Holes 8.4 or 12 mm wide have to be closed against coarse dirt and opened again for service by hand. Each ends in a round seat 18 mm across and 7 deep, with a groove of 19 mm diameter over the lowest 2 mm, and nothing may stand out above the surface. The closure sees no load but vibration, indoors, and 5,000 are used a year.

A cap that snaps into the groove needs no screw, and 5,000 a year justify a mould. PA6 is tough enough to bend at every opening.

The body is 17.8 mm across and 7 high, flush with the surface. A bead of 18.7 mm snaps into the 19 mm groove. To pass the 18 mm bore it must give 0.35 mm a side, too much for a closed ring, so six slits part the 1 mm skirt into fingers. A finger is curved across its width, so its outer face lies 0.75 mm from the neutral axis, not 0.5 mm. Bending over about 4.1 mm, it strains by 3 x 0.75 x 0.35/4.1² = 4.7 %, or somewhat less, as the lid gives too. Moist PA6 bears about 6 % at occasional openings, but dry PA6 only about 4 %, so the plugs must take up moisture before they are fitted. The bead's lower edge is sloped to lead it in.

One finger's bead has a flat 5.7 mm wide across its middle. The mould's gate sits there, 0.6 mm from the groove's wall, so a stub of up to 0.4 mm stays clear of it; the other five fingers and this bead's two corners hold the plug. A notch in the rim, 2.3 mm wide at the outer face, takes a 2 mm screwdriver. It leaves a small gap, so the plug does not seal against liquid.

CAD program (FreeCAD, mm):

```python
"""Plug."""

import math

import FreeCAD as App
import Part
from FreeCAD import Vector

PLUG_D = 18
PLUG_H = 7
PLUG_WALL = 1
PLUG_PLAY = 0.2
PLUG_BEAD = 0.35
PLUG_LEAD = 1
PLUG_GROOVE_W = 2
PLUG_SLITS = 6
PLUG_SLIT_W = 2.4
PLUG_GATE_X = -(PLUG_D - PLUG_PLAY) / 2  # a flat on one finger's bead: the gate's vestige stands clear of the groove


def outline(points):
    """A closed outline through points, (x, z)."""
    corners = [Vector(x, 0, z) for x, z in points]
    return Part.Face(Part.makePolygon(corners + corners[:1]))


def symmetric(half):
    """The points of a half outline and of its mirror image about the upright axis."""
    return [*half, *[(-u, v) for u, v in reversed(half)]]


def plug_body():
    r, bead = (PLUG_D - PLUG_PLAY) / 2, PLUG_D / 2 + PLUG_BEAD
    section = outline([(0, PLUG_H), (r - 0.6, PLUG_H), (r - 0.05, PLUG_H - 0.6), (r, PLUG_GROOVE_W + PLUG_PLAY / 2), (bead, PLUG_GROOVE_W - PLUG_BEAD),
                       (bead, PLUG_LEAD), (r - 0.1, 0), (0, 0)])
    body = section.revolve(Vector(0, 0, 0), Vector(0, 0, 1), 360)
    gate = Part.makeBox(PLUG_WALL, PLUG_D, PLUG_H, Vector(PLUG_GATE_X - PLUG_WALL, -PLUG_D / 2, 0))
    return body.cut(gate)


def plug_rooms():
    """The hollow, the slits that part the skirt into springy fingers, and a notch to prise it out by."""
    depth = PLUG_H - PLUG_WALL
    r = (PLUG_D - PLUG_PLAY) / 2 - PLUG_WALL
    hollow = Part.makeCone(r, r - depth * math.tan(math.radians(1)), depth)
    hollow = hollow.makeFillet(0.5, [e for e in hollow.Edges if e.BoundBox.ZMin > depth - 0.01])

    section = outline(symmetric([(PLUG_SLIT_W / 2, 0), (PLUG_SLIT_W / 2 - 0.3, depth - 0.6)]))
    slit = section.translated(Vector(0, -PLUG_D, 0)).extrude(Vector(0, 2 * PLUG_D, 0))
    slits = [slit.rotated(Vector(0, 0, 0), Vector(0, 0, 1), k * 360 / PLUG_SLITS) for k in range(PLUG_SLITS // 2)]

    # the wedge narrows along its y, which is then turned upright
    x, z, height = (PLUG_SLIT_W + 0.6) / 2, 4.4 / 2, PLUG_H + 1
    draft = height * math.tan(math.radians(3))
    notch = Part.makeWedge(-x, 0, -z, -z + draft, -x + draft, x, height, z, z - draft, x - draft)
    notch.Placement = App.Placement(Vector(0, -PLUG_D / 2, 0), App.Rotation(Vector(1, 0, 0), 90))

    return hollow.multiFuse([*slits, notch]).removeSplitter()


result = plug_body().cut(plug_rooms()).removeSplitter()
Part.show(result)
```
